Background: this screw pulls the pusher of a syringe pump along, at up to 120 rpm. Datum: the inner face of the end block, z toward the tail.

- A split nut, 5/16-24 UNF, works between the end block and the support block, whose face is at z 180.
- End block: ball bearing 6 x 15 x 5 mm, from z 0 to -5, free to float in its seat. Beyond it a pulley of 6 mm bore, held by a set screw, from z -5.8 to -17.2; a plate closes the space at z -18.
- Support block: bush of 6 mm bore, its flange 1.5 mm proud of the face. A thrust bearing 6 x 14 x 5 mm sits behind a 13 mm wall, followed by an M5 washer and a lock nut 6.2 mm long. The pocket ends at z 214.
- End play adjustable, about 0.15 mm.
- 236 N of tension, 0.19 N m.
- Grease, with splashes of salt solution.
- 400 a year.

Most of this part is plain thread, so I have 304 stainless rod thread-rolled along its length and turn only the two ends. 304 stands the salt solution.

The thread runs 178.35 mm and stops in a shoulder 0.15 mm short of the bush's flange: that's the end play, set by the lock nut. At the drive end a 6.005 mm journal, 17 mm long, takes the ball bearing with a light press against its shoulder. A milled flat, 0.5 mm deep and 11 mm long, receives the pulley's set screw.

The tail journal is 5.94 mm, to run in the bush. It ends 0.5 mm inside the thrust bearing, so the washer presses on the bearing and not on the screw's step. The M5 thread follows, and the screw ends at z 206.5, about 1 mm past the nut.

The weakest section is the 3.8 mm thread relief: 236 / 11.3 = 21 MPa. Overall length is 223.5 mm.

The part in FreeCAD (millimetres):

```python
"""Lead screw. Along z, with z = 0 at the shoulder that the ball bearing is pressed up to."""

import FreeCAD as App
import Part
from FreeCAD import Vector

LEAD_IN = 0.3
SCREW_D = 7.94
JOURNAL, DRIVE_JOURNAL_L, FLAT_DEPTH, FLAT_L = 6, 17, 0.5, 11
TAIL_THREAD_L, RELIEF_D, RELIEF_W = 9, 3.8, 1.5  # M5 for the thrust nut
RUN_PLAY = 0.06
BUSH_FLANGE = 1.5
END_PLAY = 0.15  # at the tail bush's flange; the thrust nut sets it on the bench
END_X = -114
RACK_X = 66
THRUST_H = 5
THRUST_WALL = 13


def half_section(*points):
    """The (radius, z) outline of a round piece."""
    outline = [Vector(x, 0, z) for x, z in points]
    return Part.Face(Part.makePolygon(outline + outline[:1]))


ROD_SPAN = RACK_X - END_X
THREAD_L = ROD_SPAN - BUSH_FLANGE - END_PLAY
DRIVE_JOURNAL, TAIL_JOURNAL = JOURNAL + 0.005, JOURNAL - RUN_PLAY  # k5 in the ball bearing
TAIL_JOURNAL_L = END_PLAY + BUSH_FLANGE + THRUST_WALL + THRUST_H - 0.5  # ends inside the thrust bearing
TAIL_STEP = THREAD_L + TAIL_JOURNAL_L

r, a, b, end = SCREW_D / 2, DRIVE_JOURNAL / 2, TAIL_JOURNAL / 2, TAIL_STEP + TAIL_THREAD_L
section = half_section((0, -DRIVE_JOURNAL_L), (a - 0.5, -DRIVE_JOURNAL_L), (a, 0.5 - DRIVE_JOURNAL_L), (a, 0), (r - LEAD_IN, 0), (r, LEAD_IN),
                       (r, THREAD_L - LEAD_IN), (r - LEAD_IN, THREAD_L), (b, THREAD_L), (b, TAIL_STEP - LEAD_IN), (b - LEAD_IN, TAIL_STEP),
                       (RELIEF_D / 2, TAIL_STEP), (RELIEF_D / 2, TAIL_STEP + RELIEF_W), (2.5, TAIL_STEP + RELIEF_W), (2.5, end - 0.5), (2, end), (0, end))
screw = section.revolve(Vector(0, 0, 0), Vector(0, 0, 1), 360)
flat = Part.makeBox(2, JOURNAL, FLAT_L, Vector(a - FLAT_DEPTH, -JOURNAL / 2, -DRIVE_JOURNAL_L))
screw = screw.cut(flat)

result = screw
Part.show(result)
```
